A folding table leaf, stowed upright, needs a finger-turned catch over its top edge. One is wanted.

The catch turns on an upright axis in a bush with a 1.7 mm bore, 5 mm long; the bush's top is the datum. An O-ring of 1.5 mm bore in that top brakes it, and a push-on ring for a 1.6 mm shaft, 0.3 mm thick, lies on the top and keeps it in. The catch goes in from below.

The stowed leaf's top edge is 12 mm below datum, and its outer face is 22 mm from the axis, toward the wall. The leaf swings down about a line 212 mm below datum and 26.5 mm toward the wall; its end is 200 mm from that line. Turned straight out, the catch must let it pass. Turned in, it holds against a 5 N pull on the leaf's edge.

One bent wire does it all: shaft, arm and finger grip. The rings call for 1.6 mm, which runs freely in the 1.7 mm bore. I use 304 stainless, bent cold, with both ends chamfered, so that the upper one doesn't cut the O-ring on its way in.

The straight shank is 7.1 mm: 5 in the bush, 1.5 above it for the push-on ring, and 0.6 of play. Then the wire bends 66° at a 2.5 mm radius into a 21 mm arm. Its tip hangs about 4 mm below the leaf's edge and 1 mm in front of its face.

A 5 N pull acts 11.4 mm below the bush, so the wire sees 5 x 11.4 / 0.40 = 142 MPa. Pointing straight out, the arm clears the swinging edge by only about 0.4 mm; pointing sideways, it would be hit.

The part in build123d (millimetres):

```python
"""Latch. Its origin is on the turning axis at the wire's upper end, 1.5 mm above the bush's top; it is drawn turned straight out, toward -X."""

from build123d import *

CARD = 3
PLAY = 0.3
EYE_LIP = 2
LATCH_D, LATCH_STUB, LATCH_R, LATCH_BEND, LATCH_ARM = 1.6, 1.5, 2.5, 66, 21
LATCH_SHANK = LATCH_STUB + EYE_LIP + CARD + 2 * PLAY

with BuildPart() as latch:
    with BuildLine(Plane.XZ) as path:
        shank = Line((0, 0), (0, -LATCH_SHANK))
        knee = JernArc(shank @ 1, shank % 1, LATCH_R, -LATCH_BEND)
        Line(knee @ 1, knee @ 1 + (knee % 1) * LATCH_ARM)
    with BuildSketch():
        Circle(LATCH_D / 2)
    sweep(path=path.line)
    chamfer(latch.faces().filter_by(GeomType.PLANE).edges(), PLAY)

result = latch.part
```
